In a small air gripper a piston runs below the jaws, and an upright rocker must pass its push up to one jaw and multiply it by at least 1.8 before friction. Datum: the rocker's pivot, a fixed cross pin of 2.02 mm.

- Below: a 1.5 mm hardened pin in the piston moves on a horizontal line, 5.5 mm under the pivot. It pushes with up to 19 N and has at most 5.5 mm of travel.
- Above: the aluminium jaw needs 2.5 mm of travel. Its socket is 3.04 mm long; the mouth is 2.3 mm and the roof 4.15 mm above the pivot.
- Side room: slots 2.2 mm wide in body and piston.
- Free depth below the pivot: 8 mm.
- The rocker is lowered onto the piston's pin from above, before its pivot goes in.
- 2 million cycles; 3,000 a year.

The head's centre sits 3 mm above the pivot, so the gain before friction is 5.5 / 3 = 1.83 at mid-swing and more toward the ends. A friction coefficient of 0.1 at both pins and the head leaves (5.5 - 0.175) / (3 + 0.25) = 1.64 at mid-swing. For 2.5 mm at the jaw the rocker swings 24.6° each way, and the piston's pin travels 5.0 mm.

The head is round, 3 mm across, so that it rolls and slides in its socket at every angle. Its top is cropped at 4 mm from the pivot and clears the roof by 0.15 mm. The foot is an open fork, because the pin's distance grows from 5.5 to 6.05 mm; its prongs reach 6.8 mm. Chamfered tips help it drop over the pin.

Contacts are small: 20 N on the 1.5 mm pin makes about 700 MPa. The rocker is therefore hardened spring steel, 2 mm thick. Head, bore and fork are milled in one holding, which keeps the arms true to each other.

The part in CadQuery (millimetres):

```python
"""Rocker. Lies on z = 0."""

import cadquery as cq

PIN_D = 2  # the pivot's hole in the body, reamed H7
PIN_PRESS = 0.02  # the pivot over that hole: twice the H7 tolerance
PIN_PLAY = 0.04  # of the rocker on its pivot, and of its fork on the piston's pin
PIN_RUN_D = PIN_D + PIN_PRESS + PIN_PLAY
PIN_LEAD = 0.15  # lead-in of dowels and their holes
ROCKER_LONG = 5.5  # from its pivot down to the piston's axis
ROCKER_SHORT = 3  # from its pivot up to the centre of its head
ROCKER_T = 2
ROCKER_HUB_D = 3.6
ROCKER_HEAD_D = 3
ROCKER_TOP_R = 4  # the head is cropped about the pivot
ROCKER_WAIST_R = 0.8
ROCKER_FOOT_L = 6.8  # from the pivot to the tips of the fork
ROCKER_FOOT_W = 3.2
ROCKER_FORK_ROOT = 5.4  # from the pivot to the centre of the fork's round end
ROCKER_FORK_LEAD = 0.25
DRIVE_PIN_D = 1.5  # the piston's pin, ISO 8734


def rocker_outline():
    """About its pivot, with the head toward +y and the fork toward -y."""
    top = cq.Workplane("XY").circle(ROCKER_TOP_R).extrude(ROCKER_T)
    hub = cq.Workplane("XY").circle(ROCKER_HUB_D / 2).extrude(ROCKER_T)
    foot = (
        cq.Workplane("XY")
        .moveTo(0, -ROCKER_FOOT_L / 2)
        .rect(ROCKER_FOOT_W, ROCKER_FOOT_L)
        .extrude(ROCKER_T)
    )
    fork = (
        cq.Workplane("XY")
        .moveTo(0, -ROCKER_FORK_ROOT - ROCKER_LONG / 2)
        .slot2D(ROCKER_LONG + DRIVE_PIN_D + PIN_PLAY, DRIVE_PIN_D + PIN_PLAY, 90)
        .extrude(ROCKER_T)
    )
    return (
        cq.Workplane("XY")
        .moveTo(0, ROCKER_SHORT)
        .circle(ROCKER_HEAD_D / 2)
        .extrude(ROCKER_T)
        .intersect(top)
        .union(hub)
        .union(foot)
        .edges("|Z")
        .filter(lambda corner: 0.1 < abs(corner.Center().y) < ROCKER_SHORT - 0.1)
        .fillet(ROCKER_WAIST_R)
        .cut(fork)
        .edges("|Z")
        .edges("<Y")
        .chamfer(ROCKER_FORK_LEAD)
    )


rocker = (
    rocker_outline()
    .faces(">Z")
    .workplane(origin=(0, 0, ROCKER_T))  # the pin comes from this side
    .cskHole(PIN_RUN_D, PIN_RUN_D + 2 * PIN_LEAD, 90)
)

result = rocker
```
